Main insulator of a 200 A socket, 21.1 kV to earth, in an oil-filled transformer's wall. Depths in mm from the mouth.

- Rubber insert: cavity 44.4 across at the mouth, 38.1 at 70; central boss 24.2 to 25.4 across, top at 57.
- Live metal, held and sealed against oil: brass tube 19.05 outside, 16.6 bore, 58 to 77.8 deep, bore open to the boss's top; then a copper brim 19.05 across to 79.8, a 15 knurl to 84.2 and an 11 stem, bare from 88.9. Torque 27 N·m, outward pull 890 N.
- Earthed shell, 1.3 thick, moulded in: 67 across on the neck, flange front at 19.6.
- Tank wall at 33.7: 65 hole; three 9.5 studs on circles of 111 to 119; 4.7 kN per nut.
- Gasket: 64 bore, 5.6 wide, 5 thick.
- Accessory bail, 3 wire, hooks at opposite points.
- 100,000 a year.

The body must insulate, seal and clamp in one piece, with metal and shell held inside it. I injection-mould it in PPS-GF40, which resists hot oil and creeps little.

A solid wall from cavity to neck would be 11 mm thick and prone to voids. I use a 3.3 mm cup and an outer wall, with an oil space open to the rear. Twelve ribs join them and end on a 63.5 mm circle that centres the well in the hole.

The flange has three slots, 16.8 × 11.4 mm, for the range of stud circles. Twelve feet, 0.4 mm high, stop it on the wall and leave 3.6 mm for the gasket, a 28% squeeze. Under full nut load they may bed in.

A 1 mm lip over the brass tube takes the pull: 890 N / 55 mm² = 16 MPa. Six notched tabs offer the bail three directions; their windows open to the rear, so the mould needs no slides.

The part in FreeCAD (millimetres):

```python
"""Body."""

import FreeCAD as App
import Part
from FreeCAD import Vector
from math import atan2, cos, degrees, radians, sin, tan

FRONT, BACK, TANK_FACE = 19.6, 33.3, 33.7
BODY_END = 88.9
WALL, DRAFT = 3.1, 1
MOUTH_R, TROUGH_R, TROUGH_Z = 22.2, 19.05, 70
BOSS_TOP_R, BOSS_R, BOSS_Z = 12.1, 12.7, 57
NECK_R, NECK_DRAFT, COLLAR_Z = 33.5, 2, 3
OIL_FLOOR_R, OIL_MOUTH_R = 29.1, 30.7
CUP_END, CUP_ROUND, HUB_R, HUB_BEVEL = 76.4, 6, 12.4, 1.3
RING_R, RING_W = 6.7, 0.8
RIBS, RIB_TIP_T, RIB_ROOT_T = 12, 1.3, 3.8
SHANK_R, SHANK_Z, SHANK_STEP = 31.75, 40.5, 0.8
RIB_KNEE, RIB_END = (26, 77.5), 86.8
POST_R, POST_D, POST_Z = 19.5, 4, 81.2
CORNER_R, CORNER_ROUND, SIDE_R, SIDE_ANGLE = 70.3, 2.5, 45.9, 55
SLOT_R, SLOT_L, SLOT_W = 56.8, 16.8, 11.4
BEVEL_R, BEVEL_Z = 59.5, 22.5
RELIEF_D, RELIEF_DEPTH = 18.5, 1.2
FOOT_R, FOOT_L, FOOT_W, FOOT_ANGLES = 10.3, 4.2, 2.6, (95, 122, -95, -122)
EJECTOR_AT, EJECTOR_D, EJECTOR_DEPTH = (45.8, 14.3), 8, 0.1
GATE_R, GATE_W, GATE_T, GATE_DRAFT = 47.7, 17, 2.5, 9
PAD_R, PAD_W, PAD_H = 43.2, 15, 0.5
SEAT_IN_R, SEAT_OUT_R, SEAT_Z = 32.3, 41.6, 30.1
SKIN, RIM = 1.3, 1.4
HOOK_W, HOOK_R, HOOK_Z = 10.6, 69.8, 24.8
POCKET_EDGE = [(57, 10.1), (49.3, 15.6), (45.6, 13.6), (27.8, 26), (30, 29.8)]
POCKET_Z, DEEP_Z, DEEP_R = 25.8, 29, 46
RAMP_Z, RAMP_R, RAMP_W, GAP_W, GAP_PITCH = 13.3, 44.2, 21.8, 2.2, 7.8
SPUR_R, SPUR_W, SPUR_ANGLES = 41.4, 6.2, (30, 60, 90)
TAB_ANGLE, TAB_IN, TAB_OUT, TAB_SEAM = 30, 42.8, 48.9, 41.2
TAB_W, TAB_FOOT_W, TAB_Z, TAB_LEG_Z, TAB_LEG_ROUND = 13, 16.4, 9.7, 31.3, 1
NOTCH_IN, NOTCH_W, WINDOW_IN, WINDOW_W, WINDOW_Z = 46.2, 5.2, 41.8, 3.4, 14.1
ANCHOR_IN, ANCHOR_Y, ANCHOR_Z = 37.8, 6.5, 28.2
TAB_SKEW = SIDE_ANGLE - TAB_ANGLE
STEM_D, STEM_END = 11, 89.9
KNURL_Z, STEM_Z = 79.8, 84.2
BRIM_ROUND, KNURL_D, EDGE_ROUND = 1.5, 15, 0.4
SLEEVE_Z, SLEEVE_D, SLEEVE_BORE, SLEEVE_ROUND = 58, 19.05, 16.6, 0.8
GROOVES_Z, GROOVE_DEPTH, GROOVE_ROUND = (85.8, 87.4), 0.2, 0.6


def lean(height, angle=DRAFT):
    """How far a drafted wall moves over its height."""
    return height * tan(radians(angle))


def outline(corners, z=0):
    """Edges through corners given as (x, y) or (x, y, radius); the one back to the start comes last."""
    points = [Vector(corner[0], corner[1], z) for corner in corners]
    bends = []
    for i, point in enumerate(points):
        radius = corners[i][2] if len(corners[i]) > 2 else 0
        if not radius:
            bends.append((point, None, point))
            continue
        before = (points[i - 1] - point).normalize()
        after = (points[(i + 1) % len(points)] - point).normalize()
        half = before.getAngle(after) / 2
        middle = point + (before + after).normalize() * (radius / sin(half) - radius)
        reach = radius / tan(half)
        bends.append((point + before * reach, middle, point + after * reach))
    edges = []
    for i, (start, middle, end) in enumerate(bends):
        if middle:
            edges.append(Part.Arc(start, middle, end).toShape())
        edges.append(Part.makeLine(end, bends[(i + 1) % len(bends)][0]))
    return edges


def offset(corners, amount):
    """A counter-clockwise outline moved outward, its arcs keeping their centres."""
    moved = []
    for i, (x, y, *radius) in enumerate(corners):
        x0, y0 = corners[i - 1][:2]
        x1, y1 = corners[(i + 1) % len(corners)][:2]
        a = Vector(x - x0, y - y0, 0).normalize()
        b = Vector(x1 - x, y1 - y, 0).normalize()
        k = amount / (1 + a.dot(b))
        growth = amount if a.cross(b).z > 0 else -amount
        moved.append((x + k * (a.y + b.y), y - k * (a.x + b.x), *[r and r + growth for r in radius]))
    return moved


def face(edges):
    return Part.Face(Part.Wire(edges))


def disc(x, y, radius):
    return face([Part.makeCircle(radius, Vector(x, y, 0))])


def prism(corners, start, end):
    return face(outline(corners, start)).extrude(Vector(0, 0, end - start))


def lofted(low, high):
    """The solid between two level outlines whose edges correspond one to one."""
    sides = []
    for a, b in zip(low, high):
        p, q = a.valueAt(a.FirstParameter), a.valueAt(a.LastParameter)
        s, t = b.valueAt(b.FirstParameter), b.valueAt(b.LastParameter)
        if isinstance(a.Curve, Part.Circle):
            angle = degrees(a.LastParameter - a.FirstParameter)
            sides.append(Part.makeLine(p, s).revolve(a.Curve.Center, a.Curve.Axis, angle))
        else:
            sides.append(Part.Face(Part.makePolygon([p, q, t, s, p])))
    return Part.makeSolid(Part.Shell(sides + [face(low), face(high)]))


def drafted(corners, start, end, angle=DRAFT):
    """A prism that has the outline's size at depth start, and narrows toward depth end."""
    narrowed = offset(corners, -lean(abs(end - start), angle))
    return lofted(outline(corners, start), outline(narrowed, end))


def across(corners, reach):
    """A side view, drawn in x and z, that reaches equally far to both sides."""
    solid = face(outline(corners, -reach)).extrude(Vector(0, 0, 2 * reach))
    return solid.rotated(Vector(), Vector(1, 0, 0), 90)


def along(edges, length):
    """A front view, drawn in y and z, that runs out along x."""
    return face(edges).extrude(Vector(0, 0, length)).rotated(Vector(), Vector(1, 1, 1), 120)


def turned(section):
    """A half section, drawn in x and z, revolved about the axis; its seam lies in line with a rib."""
    upright = section.rotated(Vector(), Vector(1, 0, 0), 90)
    return upright.revolve(Vector(), Vector(0, 0, 1), 360).rotated(Vector(), Vector(0, 0, 1), 45)


def three(shape, start=0):
    """One copy for each corner."""
    return [shape.rotated(Vector(), Vector(0, 0, 1), start + angle) for angle in (0, 120, 240)]


def at_tabs(shape):
    """One copy at each bail tab, mirrored about the corners."""
    return three(shape, TAB_ANGLE) + three(shape.mirror(Vector(), Vector(0, 1, 0)), -TAB_ANGLE)


def symmetric(*half):
    """A whole outline from its right half."""
    return [*half] + [(-x, y, *r) for x, y, *r in reversed(half)]


def all_round(*half, middle=()):
    """A three-cornered outline from the points between a corner and the middle of a side."""
    corner = [(x, -y, *r) for x, y, *r in reversed(half)] + [*half, *middle]
    return [(x * cos(a) - y * sin(a), x * sin(a) + y * cos(a), *r)
            for a in (radians(0), radians(120), radians(240)) for x, y, *r in corner]


def rectangle(left, right, width, radius=0):
    """A rectangle that lies evenly about the x axis."""
    return [(left, -width / 2, radius), (right, -width / 2, radius),
            (right, width / 2, radius), (left, width / 2, radius)]


def slot(length, width, z):
    """The edges of a slot of this overall length."""
    a, r = (length - width) / 2, width / 2
    return [Part.makeLine(Vector(-a, -r, z), Vector(a, -r, z)),
            Part.Arc(Vector(a, -r, z), Vector(a + r, 0, z), Vector(a, r, z)).toShape(),
            Part.makeLine(Vector(a, r, z), Vector(-a, r, z)),
            Part.Arc(Vector(-a, r, z), Vector(-a - r, 0, z), Vector(-a, -r, z)).toShape()]


def tab_band(inner, outer, left, right, radius=0):
    """A parallelogram with two sides along the flange's edge and two along the tab's radius."""
    skew = radians(TAB_SKEW)
    corners = (inner, left), (outer, left), (outer, right), (inner, right)
    return [((n - y * sin(skew)) / cos(skew), y, radius) for n, y in corners]


def flange_outline(inset=0):
    side_r, corner_r, angle = SIDE_R - inset, CORNER_R - inset, radians(SIDE_ANGLE)
    tip = corner_r, (side_r - corner_r * cos(angle)) / sin(angle), CORNER_ROUND - inset
    side = side_r / cos(radians(60) - angle)
    return all_round(tip, middle=[(side * cos(radians(60)), side * sin(radians(60)), side_r)])


def collar_plate():
    """The seam between collar and body, which passes inside the tabs and the gate pad."""
    start, end = FRONT, FRONT + SKIN
    tab = prism(tab_band(TAB_SEAM, TAB_OUT, -TAB_FOOT_W / 2, TAB_FOOT_W / 2, 1), start, end)
    gate = prism(rectangle(PAD_R - 2 * GATE_R, -PAD_R, GATE_W), start, end)
    return prism(flange_outline(RIM), start, end).cut([*at_tabs(tab), gate])


def front_rib(width, foot_r, end_r, inset):
    """A drafted rib that slopes from the neck down to the flange's front, and runs on level with it."""
    top, level, floor = RAMP_Z + inset, FRONT + inset, DEEP_Z + inset
    side = across([(OIL_MOUTH_R, floor), (OIL_MOUTH_R, top), (NECK_R - inset / 3, top),
                   (foot_r - inset / 3, level), (end_r, level), (end_r, floor)], width)
    view = symmetric(*[(width / 2 - inset + lean(z - FRONT), z) for z in (0, BACK)])
    return side.common(along(outline(view), end_r))


def ribbed_front(inset):
    """All that lies behind the collar's outer face (inset 0) or behind its inner face (inset SKIN)."""
    radii = [0, 0.8, 0.8, 2.5 - inset, 0.8]
    points = offset(all_round(*POCKET_EDGE), inset)
    edge = [(x, y, r) for (x, y), r in zip(points, 3 * (radii[::-1] + radii))]
    pocket = drafted(edge, FRONT, DEEP_Z + inset)
    pocket = pocket.makeFillet(0.5, [e for e in pocket.Edges if e.CenterOfMass.z > DEEP_Z + inset - 0.01])
    # the floor is higher over the gasket's seat
    r, z = DEEP_R - inset, POCKET_Z + inset
    step = [(0, z), (r, z, 1), (r + lean(BACK - z), BACK), (0, BACK)]
    pocket = pocket.cut(turned(face(outline(step))))
    # a slot's pad and its three ribs
    gap = drafted(rectangle(-RAMP_R - inset, RAMP_R + inset, GAP_W + 2 * inset, 0.5 + inset),
                  POCKET_Z + inset, 0, -DRAFT)
    ramp = front_rib(RAMP_W, RAMP_R, CORNER_R, inset).cut(
        [gap.translated(Vector(0, y, 0)) for y in (-GAP_PITCH / 2, GAP_PITCH / 2)])
    front = Part.makeCylinder(2 * SIDE_R, BACK - FRONT - inset, Vector(0, 0, FRONT + inset)).cut(pocket)
    height = SEAT_Z - COLLAR_Z
    neck = Part.makeCone(NECK_R - inset, NECK_R - inset + lean(height, NECK_DRAFT), height, Vector(0, 0, COLLAR_Z))
    spur = front_rib(SPUR_W, SPUR_R, DEEP_R, inset)
    spurs = [copy for angle in SPUR_ANGLES for copy in three(spur, angle)]
    return front.fuse([neck, *three(ramp), *spurs])


def corner_hooks(reach):
    """The collar's lips, which turn back over the three corners."""
    return three(drafted(rectangle(HOOK_R - SKIN, HOOK_R - SKIN + reach, HOOK_W), FRONT, HOOK_Z))


def anchors():
    """The collar's fins, which key it into the body and part the thick lands beside the tabs."""
    fins = [tab_band(ANCHOR_IN, TAB_SEAM, y - SKIN / 2, y + SKIN / 2) for y in (-ANCHOR_Y, ANCHOR_Y)]
    return [copy for fin in fins for copy in at_tabs(drafted(fin, FRONT + SKIN, ANCHOR_Z))]


def stud_slots():
    growth = 2 * lean(TANK_FACE - FRONT)
    hole = lofted(slot(SLOT_L, SLOT_W, FRONT), slot(SLOT_L + growth, SLOT_W + growth, TANK_FACE))
    return three(hole.translated(Vector(SLOT_R, 0, 0)))


def bail_tabs():
    """Six notched posts, each on two legs that run down the flange's edge."""
    height, foot = FRONT - TAB_Z, TAB_FOOT_W / 2
    view = symmetric((TAB_W / 2 - lean(height), TAB_Z, 0.9), (TAB_W / 2, FRONT, 0.9), (foot, FRONT), (foot, BACK))
    tab = along(outline(view), CORNER_R)
    tab = tab.common(drafted(tab_band(TAB_IN, TAB_OUT, -TAB_W, TAB_W), FRONT, TAB_Z, 2))
    for inner, outer in (NOTCH_IN, CORNER_R), (NECK_R, TAB_IN + 0.2):
        tab = tab.cut(drafted(tab_band(inner, outer, -NOTCH_W / 2, NOTCH_W / 2, 0.4), FRONT, TAB_Z, -2))
    for left, right in (NOTCH_W / 2, foot), (-foot, -NOTCH_W / 2):
        leg = drafted(tab_band(TAB_IN, TAB_OUT, left, right), FRONT, TAB_LEG_Z, 3)
        ends = [e for e in leg.Edges if e.CenterOfMass.z > TAB_LEG_Z - 0.01]
        tab = tab.fuse(leg.makeFillet(TAB_LEG_ROUND, [max(ends, key=lambda e: e.CenterOfMass.x)]))
    return at_tabs(tab.removeSplitter())


def bail_windows():
    """Arches that reach from the flange's back into the tabs; the bail's hooks go through them."""
    x, z = WINDOW_W / 2, WINDOW_Z + WINDOW_W / 2
    view = outline(symmetric((x, z), (NOTCH_W / 2, BACK)))
    view[-1] = Part.Arc(Vector(-x, z, 0), Vector(0, WINDOW_Z, 0), Vector(x, z, 0)).toShape()
    band = drafted(tab_band(WINDOW_IN, TAB_OUT, -TAB_W, TAB_W), BACK, TAB_Z, 2)
    return at_tabs(along(view, CORNER_R).common(band))


def cup_rib():
    side = across([(MOUTH_R + 1, WALL), (OIL_MOUTH_R, WALL), (SHANK_R, BACK),
                   (SHANK_R - lean(SHANK_Z - BACK), SHANK_Z), (SHANK_R - SHANK_STEP, SHANK_Z + SHANK_STEP),
                   (*RIB_KNEE, 5), (POST_R + 1, POST_Z), (POST_R - 1.8, POST_Z), (HUB_R - 0.2, RIB_END),
                   (HUB_R - 0.2, CUP_END - 1), (TROUGH_R - 1, CUP_END - 1), (TROUGH_R + 1, TROUGH_Z)], RIB_ROOT_T)
    view = symmetric((RIB_ROOT_T / 2, WALL), (RIB_TIP_T / 2, RIB_END))
    rib = side.common(along(outline(view), NECK_R))
    # ejector post, its seam inside the rib
    height = POST_Z - CUP_END + WALL
    post = Part.makeCone(POST_D / 2 + lean(height), POST_D / 2, height, Vector(POST_R, 0, POST_Z - height))
    return rib.fuse(post.rotated(Vector(POST_R, 0, 0), Vector(0, 0, 1), 180))


def insert_room():
    """The room of conductor and sleeve, with the sleeve's hollow out to the boss's top.

    The knurl stops it turning in the body, and brim and sleeve hold it both ways.
    """
    half = face(outline([(0, BOSS_Z), (SLEEVE_BORE / 2, BOSS_Z), (SLEEVE_BORE / 2, SLEEVE_Z),
                         (SLEEVE_D / 2, SLEEVE_Z, SLEEVE_ROUND), (SLEEVE_D / 2, KNURL_Z, BRIM_ROUND),
                         (KNURL_D / 2, KNURL_Z, EDGE_ROUND), (KNURL_D / 2, STEM_Z, EDGE_ROUND),
                         (STEM_D / 2, STEM_Z, EDGE_ROUND), (STEM_D / 2, STEM_END), (0, STEM_END)]))
    grooves = [disc(STEM_D / 2 - GROOVE_DEPTH + GROOVE_ROUND, z, GROOVE_ROUND) for z in GROOVES_Z]
    return turned(half.cut(grooves).Faces[0])


edge = prism(flange_outline(), 0, FRONT).fuse(drafted(flange_outline(), FRONT, BACK))
gate_lug = rectangle(-GATE_R, -PAD_R, GATE_W)

# Flange: a rim round the collar, and the ribbed plate behind it
rim = Part.makeCylinder(2 * SIDE_R, SKIN, Vector(0, 0, FRONT)).cut(collar_plate())
body = rim.fuse(ribbed_front(SKIN)).common(edge).removeSplitter()

# Oil space, gasket seat and corner bevels
oil = [(0, 0), (MOUTH_R + 1, 0), (MOUTH_R + 1, WALL), (OIL_FLOOR_R, WALL, 0.8), (OIL_MOUTH_R, BACK), (0, BACK)]
seat = [(SEAT_IN_R, BACK), (SEAT_IN_R, SEAT_Z, 0.8), (SEAT_OUT_R, SEAT_Z, 0.8), (SEAT_OUT_R, BACK)]
bevel = [(BEVEL_R, BACK), (CORNER_R + 1, BEVEL_Z), (CORNER_R + 1, BACK)]
body = body.cut([turned(face(outline(half))) for half in (oil, seat, bevel)])

# Mouth, cup, boss and hub
walls = outline([(TROUGH_R, TROUGH_Z), (MOUTH_R, 0, 1.5), (NECK_R - lean(COLLAR_Z, NECK_DRAFT), 0, 2.5),
                 (NECK_R, COLLAR_Z), (OIL_MOUTH_R, COLLAR_Z), (OIL_MOUTH_R, WALL),
                 (MOUTH_R + WALL, WALL, 0.8), (TROUGH_R + WALL, CUP_END, CUP_ROUND),
                 (HUB_R + lean(BODY_END - CUP_END), CUP_END, 0.8), (HUB_R, BODY_END - HUB_BEVEL),
                 (HUB_R - HUB_BEVEL, BODY_END), (0, BODY_END), (0, BOSS_Z), (BOSS_TOP_R, BOSS_Z, 1),
                 (BOSS_R, TROUGH_Z)])
# the trough's arc is tangent to the boss
rise = (TROUGH_R - BOSS_R) / 2 * tan(atan2(TROUGH_Z - BOSS_Z, BOSS_R - BOSS_TOP_R) / 2)
walls[-1] = Part.Arc(Vector(BOSS_R, TROUGH_Z, 0), Vector((BOSS_R + TROUGH_R) / 2, TROUGH_Z + rise, 0),
                     Vector(TROUGH_R, TROUGH_Z, 0)).toShape()
cup = face(walls).cut(disc(RING_R, BODY_END, RING_W / 2)).Faces[0]
body = body.fuse(turned(cup))
rib = cup_rib()
body = body.fuse([rib.rotated(Vector(), Vector(0, 0, 1), (i + 0.5) * 360 / RIBS) for i in range(RIBS)])
body = body.fuse(bail_tabs())
body = body.cut(bail_windows())

# Gate lug and its pad
lug = prism(gate_lug, FRONT, FRONT + GATE_T).fuse(drafted(gate_lug, FRONT + GATE_T, BACK, GATE_DRAFT))
pad = prism([(-GATE_R, -PAD_W / 2), (-PAD_R, -PAD_W / 2, 1.5), (-PAD_R, PAD_W / 2, 1.5), (-GATE_R, PAD_W / 2)],
            FRONT - PAD_H, FRONT)
body = body.fuse([lug, pad])

# Feet land on the tank wall when the gasket is squeezed by 28%
foot = face(slot(FOOT_L, FOOT_W, BACK)).extrude(Vector(0, 0, TANK_FACE - BACK))
foot = foot.rotated(Vector(), Vector(0, 0, 1), 90).translated(Vector(FOOT_R, 0, 0))
feet = []
for angle in FOOT_ANGLES:
    feet += three(foot.rotated(Vector(), Vector(0, 0, 1), angle).translated(Vector(SLOT_R, 0, 0)))
body = body.fuse(feet)

# Reliefs for the tank studs' welds, and ejector marks
relief = Part.makeCylinder(RELIEF_D / 2, TANK_FACE - BACK + RELIEF_DEPTH, Vector(SLOT_R, 0, BACK - RELIEF_DEPTH))
marks = [Part.makeCylinder(EJECTOR_D / 2, EJECTOR_DEPTH, Vector(x, y, BACK - EJECTOR_DEPTH))
         for x, y in all_round(EJECTOR_AT)]
body = body.cut(three(relief) + marks)
body = body.cut([*stud_slots(), *corner_hooks(WALL), *anchors(), insert_room()])

result = body.removeSplitter()
Part.show(result)
```
